Design the winding shaft of a music box movement; 50,000 a year. Heights count from the bedplate's top. The shaft runs in a 4 mm bore from −3.5 to 0.25 mm and in a 3 mm bore from 11.44 to 12.2 mm. A key with an M3 right-hand thread, 7 mm deep, seats against it at −4.2 mm. A wheel with a 4 mm bore turns loosely on it, up to 1.6 mm. Above that, a plate 0.3 mm thick turns with it, its top at 2.6 mm; the plate's hole is 5.08 mm round with flats 4.28 mm apart. The mainspring's inner end pulls on a stud at 6.65 mm, whose knurled shank, 0.93 mm across, is pressed into the shaft. A stop disc, 0.91 mm thick with a 2.2 mm square hole, sits at 12.52 mm under a 0.8 mm cross pin. A hand can put 0.5 N·m between key and disc; the spring gives 39 N·mm.

The 0.5 N·m between key and stop disc picks the steel. The 2.1 mm square that turns the disc sees 500 / (0.208 × 2.1³) = 260 MPa in shear, and the 2.3 mm relief above the thread about 210 MPa. Free-cutting steel would yield at the square, so the shaft is 42CrMo4, from bar bought quenched and tempered. That yields at about 900 / √3 = 520 MPa in shear; annealed bar would yield at about 240 MPa, and the square would twist.

It is turned from bar, then milled and drilled:

- The journals are 3.94 and 2.94 mm, 0.06 mm under their bores.
- Between them a 5 mm core carries the spring. It ends 0.15 mm short of the wheel's hub below and of the roof above, which leaves end play.
- Flats 4.2 mm apart run from the core's lower end to 2.6 mm, so the plate slides on from below and stops there.
- The relief lets the key seat against the shoulder.
- A blind hole, 1.2 mm deep, takes the spring's stud. The cross pin's hole lies above the disc, outside the path of the torque.

The part in FreeCAD (millimetres):

```python
"""Arbor."""

import FreeCAD as App
import Part
from FreeCAD import Vector

KEY_TOP = -4.2
KEY_THREAD, KEY_THREAD_L, THREAD_RELIEF = 3, 6, 1.2
BOSS_H = 0.25
BARREL_T = 0.76
BARREL_H = 12.2
SPRING_W = 8
SPRING_Z = 2.65
HOOK_D = 0.9
HOOK_SEAT = 1.2
CORE_D, FLATS, JOURNAL, TOP_JOURNAL, PLAY, END_PLAY = 5, 4.2, 4, 3, 0.06, 0.15
HOOK_Z = SPRING_Z + SPRING_W / 2
CLICK_T = 0.3
CLICK_Z = 2.3
RATCHET_H = 0.45
ARBOR_H = 16.2
ARBOR_PIP = (0.9, 0.3)
SQUARE = 2.1
CROSS_PIN = (0.8, 5)
STUD_STEP = 0.3
STOP_T = 0.91
STOP_Z = BARREL_H + STUD_STEP + 0.02
DRIVE_T = 0.9
HUB_TOP = BOSS_H + DRIVE_T + RATCHET_H


def turned(start, *lands):
    """A shaft along Z from start; each land is (diameter, where it ends)."""
    cylinders = []
    for d, end in lands:
        cylinders.append(Part.makeCylinder(d / 2, end - start, Vector(0, 0, start)))
        start = end
    return cylinders[0].multiFuse(cylinders[1:]).removeSplitter()


ARBOR_LANDS = [(KEY_THREAD, KEY_TOP - THREAD_RELIEF), (KEY_THREAD - 0.7, KEY_TOP), (JOURNAL - PLAY, HUB_TOP + END_PLAY),
               (CORE_D, BARREL_H - BARREL_T - END_PLAY), (TOP_JOURNAL - PLAY, ARBOR_H)]
CROSS_PIN_Z = STOP_Z + STOP_T + CROSS_PIN[0] / 2 + 0.02

square = Part.makeBox(8, 8, 5, Vector(-4, -4, STOP_Z)).cut(
    Part.makeBox(SQUARE, SQUARE, 5, Vector(-SQUARE / 2, -SQUARE / 2, STOP_Z))
)
flats = [
    Part.makeBox(2, 4, 2, Vector(x, -2, CLICK_Z + CLICK_T - 2))
    for x in (-FLATS / 2 - 2, FLATS / 2)
]
cross_hole = Part.makeCylinder(CROSS_PIN[0] / 2, 6, Vector(-3, 0, CROSS_PIN_Z), Vector(1, 0, 0))
hook_hole = Part.makeCylinder(
    HOOK_D / 2, 2 * HOOK_SEAT, Vector(-CORE_D / 2 - HOOK_SEAT, 0, HOOK_Z), Vector(1, 0, 0)
)

shaft = turned(KEY_TOP - KEY_THREAD_L, *ARBOR_LANDS)
ends = sorted(shaft.Faces, key=lambda face: face.CenterOfMass.z)
shaft = shaft.makeChamfer(0.4, ends[0].Edges + ends[-1].Edges)
pip = Part.makeCylinder(ARBOR_PIP[0] / 2, ARBOR_PIP[1], Vector(0, 0, ARBOR_H))

result = shaft.fuse(pip)
for tool in [square, *flats, cross_hole, hook_hole]:
    result = result.cut(tool)
result = result.removeSplitter()
Part.show(result)
```
